The flippers of a climbing robot are long plates with a toothed belt running round them. Between its two pulleys the belt needs backing, or a step edge pushes it in. The part does that along one straight run; each of the two flippers has one above and one below.

Datum: x from the front axle along the flipper, y from its centreline, z outward from the belt's middle.

- Plate: outer face z = 2, edge y = 65, M4 threads 4 mm deep at x = 140, 230 and 320, y = 59.
- Belt: 25 mm wide, tooth tips at y = 69.9. A guide rib, z = ±2.5, reaches in to y = 67.
- The belt moves at up to 1.7 m/s, wet and gritty, without grease.
- One run may carry 150 N, half the robot's weight with 5 kg in its gripper.
- Free length: x = 100 to 370.
- 160 a year.

Acetal slides on a polyurethane belt without grease and hardly swells in water. The profile is flat and open, so I mill it from 8 mm strip, 232 mm long.

The top edge lies at y = 69.5, 0.4 mm below the tooth tips. The belt runs free until something presses it in, and then rests on the guide. At both ends the edge drops 4.5 mm over 16 mm, with a 20 mm radius, so that teeth ride up instead of catching.

The belt's rib runs above the plate's edge and stands 0.5 mm past its outer face. The first millimetre of the guide's thickness is therefore cut back to y = 66, which leaves 1 mm under the rib and 0.5 mm beside it. Seven millimetres of width still carry the teeth.

Three 4.5 mm holes, 90 mm apart, match the plate. M4 × 12 screws fill its 4 mm of thread.

CAD program (build123d, mm):

```python
"""Flipper guide. The origin is its middle screw hole on the plate's face: x = 230, y = 59, z = 2 from the brief's datum.
The lower guide is the same part, turned by 180 degrees about z."""

import math
from build123d import *

GUIDE_R = 66
GUIDE_SCREWS = (140, 230, 320)
GUIDE_OFFSET = 59
CLEAR = {2: 2.4, 2.5: 2.9, 3: 3.4, 4: 4.5, 5: 5.5, 6: 6.6}
X, Y, Z = Vector(1, 0, 0), Vector(0, 1, 0), Vector(0, 0, 1)
DOWN = (Align.CENTER, Align.CENTER, Align.MAX)
CUT = Mode.SUBTRACT


def level(spots, z):
    return [(p[0], p[1], z) for p in spots]


def facing(spot, way):
    """A place at spot whose z points along way."""
    way = Vector(way).normalized()
    return Plane(spot, x_dir=(X if abs(way.X) < 0.9 else Y).cross(way).cross(way) * -1, z_dir=way).location


def figure(*corners, mode=Mode.ADD):
    """A polygon in the open sketch; a third number rounds that corner."""
    if sum(a[0] * b[1] - a[1] * b[0] for a, b in zip(corners, corners[1:] + corners[:1])) < 0:
        corners = corners[::-1]
    face = Face(Wire.make_polygon([c[:2] for c in corners]))
    for x, y, r in (c for c in corners if len(c) > 2):
        face = face.fillet_2d(r, [min(face.vertices(), key=lambda v: math.hypot(v.X - x, v.Y - y))])
    add(face, mode=mode)


def block(xs, ys, zs, mode=Mode.ADD):
    with Locations((sum(xs) / 2, sum(ys) / 2, sum(zs) / 2)):
        Box(*(abs(b - a) for a, b in (xs, ys, zs)), mode=mode)


def drill(spots, way, d, depth, lead_in=0.0):
    """Holes in a face that looks along way."""
    with Locations(*(facing(p, way) for p in spots)):
        Cylinder(d / 2, depth, align=DOWN, mode=CUT)
        if lead_in:
            Cone(d / 2, d / 2 + lead_in, lead_in, align=DOWN, mode=CUT)


GUIDE_HOLES = [(x - GUIDE_SCREWS[1], 0) for x in GUIDE_SCREWS]

with BuildPart() as guide:
    with BuildSketch():
        figure((-116, -6, 3), (116, -6, 3), (116, 6, 3), (100, 10.5, 20), (-100, 10.5, 20), (-116, 6, 3))
    extrude(amount=8)
    block((-120, 120), (GUIDE_R - GUIDE_OFFSET, 12), (0, 1), CUT)
    drill(level(GUIDE_HOLES, 8), Z, CLEAR[4], 8)

result = guide.part
```
